- Left half of the painted band over a van's dark front mask; it wraps from the middle round to the side.
- Datum: centre plane, ground, and the front edge of the side pillar; x outboard, y forward.
- Outer faces meet, before rounding, at (517, 388, 1,700), (792, 197, 1,648), (517, 324, 1,865) and (782, 83, 1,865). The side behind the last point runs parallel to y. Rounding takes off about 10 mm at these corners, and the front bows 10 mm forward at the middle.
- The mask covers it up to z = 1,724 in front and 1,675 at the side. A roof cap covers it from z = 1,926 up.
- A 20 mm wide light strip hides the centre seam.
- A roof channel of 3 mm sheet cuts in: inside, its half width is 184 at z = 1,888, rising to 260 at z = 1,926, where its walls turn upright.
- The edge of a 3 mm shelf at z = 1,712 is glued inside.
- Wind, sun, frost. 50 a year.

This panel curves two ways, so sheet metal would need press tools, which 50 a year don't justify. ABS is vacuum-formed over one buck and painted.

The direction in which it leaves the buck decides the split at the middle. A whole brow pulled forward would have no draft along its sides, which run parallel to y at the shoulder. A half can be pulled diagonally, outward, forward and up, so front and side both come free. The router trims along the same direction and leaves 5 mm radii in inside corners.

The wall is 3 mm, and the glued shelf stiffens it near its lower edge. Mask and roof cap each get 22 mm of lap for the adhesive. At the middle the panel's outer face stops about 4 mm short of the centre plane, so that the light strip covers each half by about 6 mm. The cut slants, so the inner face comes nearer, to between 0.2 and 1.6 mm. At their lower inner corners the two halves are only about 0.3 mm apart; if they touch there, a file eases them, and the mask hides the place. The panel bulges forward at z = 1,730, so the trim line has a corner there, at (4, 398, 1,730) from the brief's datum. If it ran straight from z = 1,702 to 1,865, the slanting cut would leave the edge up to 12 mm short, and from the mask up to about z = 1,767 the strip would miss the outer face, by up to 2 mm on each side.

The notch for the roof channel is cut 7 to 8 mm outside the channel's inside faces. The channel's 3 mm sheet and the slant of the cut take up much of that: 4 mm is left under its floor, and just under 1 mm beside its upright walls.

CAD program (FreeCAD, mm):

```python
"""Brow left, as it lies on its buck: z is the way it is pulled off, x runs level, outboard and back.

The sizes below are as on the van: x outboard from the centre plane, z up from the ground, y backward from 225 mm behind the pillar's front edge.
"""

import math
import FreeCAD as App
import Part
from FreeCAD import Vector

WALL = 3
SEAM = 2  # gap between two panels
LAP = 22  # overlap of bonded panels
ROOF_EDGE_Z = 1926
PILLAR_Y = -225
GLASS_Z = (1120, 1675)
NOSE = [
    [(506, -537, 705), (768, -345, 705), (795, -212, 705)],
    [(534, -610, 761), (826, -400, 868), (850, -212, 881)],
    [(533, -618, 906), (822, -420, 1150), (852, -212, 1150)],
    [(509, -590, 1082), (789, -430, 1190), (819, -212, 1190)],
    [(524, -590, 1602), (774, -424, 1602), (790, -212, 1602)],
    [(517, -613, 1700), (792, -422, 1648), (818, -212, 1648)],
    [(517, -613, 1730), (787, -418, 1690), (813, -212, 1690)],
    [(517, -549, 1865), (782, -308, 1865), (782, 50, 1865)],
    [(425, -275, 2056), (650, -95, 2056), (650, 50, 2056)],
    [(300, -130, 2056), (450, -10, 2056), (450, 50, 2056)],
]
NOSE_CORNERS, NOSE_CREASES, NOSE_CROWN = (60, 45, 4, 0), (0, 12, 10, 14, 14, 10, 8, 10, 50, 0), 10
MASK_Z = (884, 1724)
SCOOP_FLOOR = (184, 1888)
SCOOP_X = 260
BROW_PULL = (0.6, -0.6, 0.5)
TRIM_R = 5  # the router leaves round inside corners
Z = Vector(0, 0, 1)


def toward(a, b, length):
    return a + (b - a).normalize() * min(length, 0.45 * (b - a).Length)


def both_sides(row):
    """A row of the +x side, joined to its mirror image."""
    return [(-x, y, z) for x, y, z in reversed(row)] + list(row)


def soften(rows, creases):
    """Rounds each crease into several rows, one for every 14 degrees that it turns."""
    out = [rows[0]]
    for below, row, above, width in zip(rows, rows[1:], rows[2:], creases[1:]):
        turn = max(math.degrees((b - a).getAngle(c - b)) for a, b, c in zip(below, row, above))
        steps = max(round(turn / 14) - 1, 1)
        for t in (k / steps for k in range(steps + 1)):
            out.append([toward(b, a, width) * (1 - t) ** 2 + b * (2 * t * (1 - t)) + toward(b, c, width) * t ** 2 for a, b, c in zip(below, row, above)])
    return out + [rows[-1]]


def contour(row, corners, crowns):
    """Ends and middle of each span of a row, with its corners blended and its long sides crowned."""
    points = [row[0]]
    for j in range(1, len(row)):
        end = toward(row[j], row[j - 1], corners[j])
        points += [(points[-1] + end) * 0.5 + Vector(*crowns.get(j, (0, 0, 0))), end]
        if corners[j]:
            start = toward(row[j], row[j + 1], corners[j])
            points += [(end + row[j] * 2 + start) * 0.25, start]
    return points


def heading(ring, j):
    """The way that a contour runs at its point j."""
    if j % 2:
        return (ring[j + 1] - ring[j - 1]).normalize()
    ways = [(ring[j + k] * 4 - ring[j + 2 * k] - ring[j] * 3).normalize() * k for k in (-1, 1) if 0 <= j + k < len(ring)]
    return (ways[0] + ways[-1]).normalize()


def bezier(*poles):
    curve = Part.BezierCurve()
    curve.setPoles(list(poles))
    return curve.toShape()


def lofted(rows, corners, creases, depth, crowns=None, axis=(0, 0, 1), lid=False):
    """A solid lofted through rows stacked along axis, each face set back by depth. A deeper body runs out past the open edges of a shallower one; lid: the last row closes it."""
    rings = [contour(row, corners, crowns or {}) for row in soften([[Vector(*p) for p in row] for row in rows], creases)]
    axis, wires, last = Vector(*axis), [], len(rings) - 1
    for i, ring in enumerate(rings):
        points = []
        for j, point in enumerate(ring):
            rises = [rings[k + 1][j] - rings[k][j] for k in (i - 1, i) if 0 <= k < last]
            first, second = (rise.cross(heading(ring, j)).normalize() for rise in (rises[0], rises[-1]))
            point = point + (first + second) * (depth / (1 + first.dot(second)))
            if j in (0, len(ring) - 1):
                point = point + heading(ring, j) * (2 * depth if j else -2 * depth)
            if i == 0 or i == last and not lid:
                point = point + rises[0] * (((ring[j] - point).dot(axis) + (depth if i else -depth)) / rises[0].dot(axis))
            points.append(point)
        spans = [bezier(a, middle * 2 - (a + b) * 0.5, b) for a, middle, b in zip(points[::2], points[1::2], points[2::2])]
        wires.append(Part.Wire([*spans, Part.makeLine(points[-1], points[0])]))
    return Part.makeLoft(wires, True, True)


def twice(sizes):
    return (*reversed(sizes), *sizes)


def nose(depth):
    return lofted([both_sides([*row, (row[2][0] + 5, 500, row[2][2])]) for row in NOSE], twice(NOSE_CORNERS), NOSE_CREASES, depth, {4: (0, -NOSE_CROWN, 0)}, lid=True)


def turns(points):
    """Degrees to the left that a line turns at each inner point."""
    angles = [math.degrees(math.atan2(b.y - a.y, b.x - a.x)) for a, b in zip(points, points[1:])]
    return [(b - a + 180) % 360 - 180 for a, b in zip(angles, angles[1:])]


def rounded_line(points, radii):
    """A line with a radius at each inner point."""
    edges, start = [], points[0]
    for before, corner, after, radius, turn in zip(points, points[1:], points[2:], radii, turns(points)):
        half = math.radians(abs(turn)) / 2
        leg = radius * math.tan(half)
        way, next_way = (corner - before).normalize(), (after - corner).normalize()
        arc_start, end = corner - way * leg, corner + next_way * leg
        edges.append(Part.makeLine(start, arc_start))
        if radius:
            middle = corner + (next_way - way).normalize() * (radius / math.cos(half) - radius)
            edges.append(Part.Arc(arc_start, middle, end).toShape())
        start = end
    return [*edges, Part.makeLine(start, points[-1])]


def pull_frame(pull):
    """A corner panel is drawn as it lies on its buck; this stands it on the van."""
    way = Vector(*pull).normalize()
    level = Z.cross(way).normalize()
    return App.Placement(Vector(0, 0, 0), App.Rotation(level, way.cross(level), way, "ZXY"))


def prism(points, pull, below=40, above=400):
    """What a router leaves of a panel when it follows points, with its spindle along pull."""
    plane = pull_frame(pull)
    to_plane = plane.inverse()
    flat = [to_plane.multVec(Vector(*p)) for p in points]
    low = min(p.z for p in flat) - below
    outline = [Vector(p.x, p.y, low) for p in flat]
    if sum(turns([outline[-1], *outline, outline[0]])) < 0:
        outline.reverse()
    start = (outline[-1] + outline[0]) * 0.5
    line = [start, *outline, start]
    face = Part.Face(Part.Wire(rounded_line(line, [TRIM_R * (turn < -20) for turn in turns(line)])))
    kept = face.extrude(Vector(0, 0, max(p.z for p in flat) + above - low)).removeSplitter()
    return kept.transformed(plane.toMatrix())


def panel(outer, inner, kept):
    """A formed panel: what lies between two bodies, trimmed."""
    return kept.common(outer).cut(inner)


def on_buck(piece, pull):
    return piece.transformed(pull_frame(pull).inverse().toMatrix())


def on_line(a, b, z):
    """The point at height z on the line through a and b."""
    return tuple(p + (q - p) * (z - a[-1]) / (b[-1] - a[-1]) for p, q in zip(a, b))


def brow():
    (front, corner, end), (top_front, top_corner, top_end) = NOSE[7], NOSE[8]
    top, edge = ROOF_EDGE_Z + LAP, PILLAR_Y - SEAM - 3
    crown = Vector(0, -NOSE_CROWN, 0)
    notch = [(x, *on_line(front, top_front, z)[1:]) for x, z in ((SCOOP_X + 8, top), (SCOOP_X + 8, ROOF_EDGE_Z - 4), (SCOOP_FLOOR[0] + 7, SCOOP_FLOOR[1] - 7), (4, SCOOP_FLOOR[1] - 7))]
    outline = [
        *(Vector(*p) + crown for p in notch),
        Vector(4, *front[1:]) + crown,
        Vector(4, *NOSE[6][0][1:]) + crown,  # follows the bulge, so that the light strip covers the edge
        Vector(4, NOSE[5][0][1], MASK_Z[1] - LAP) + crown,
        (*NOSE[5][0][:2], MASK_Z[1] - LAP),
        on_line(NOSE[5][1], NOSE[6][1], GLASS_Z[1] - LAP),
        (NOSE[5][2][0], edge, GLASS_Z[1] - LAP),
        (end[0], edge, end[2]),
        (on_line(end, top_end, top)[0], edge, top),
        on_line(corner, top_corner, top),
        on_line(front, top_front, top),
    ]
    return on_buck(panel(nose(0), nose(WALL), prism(outline, BROW_PULL)), BROW_PULL)


result = brow()
Part.show(result)
```
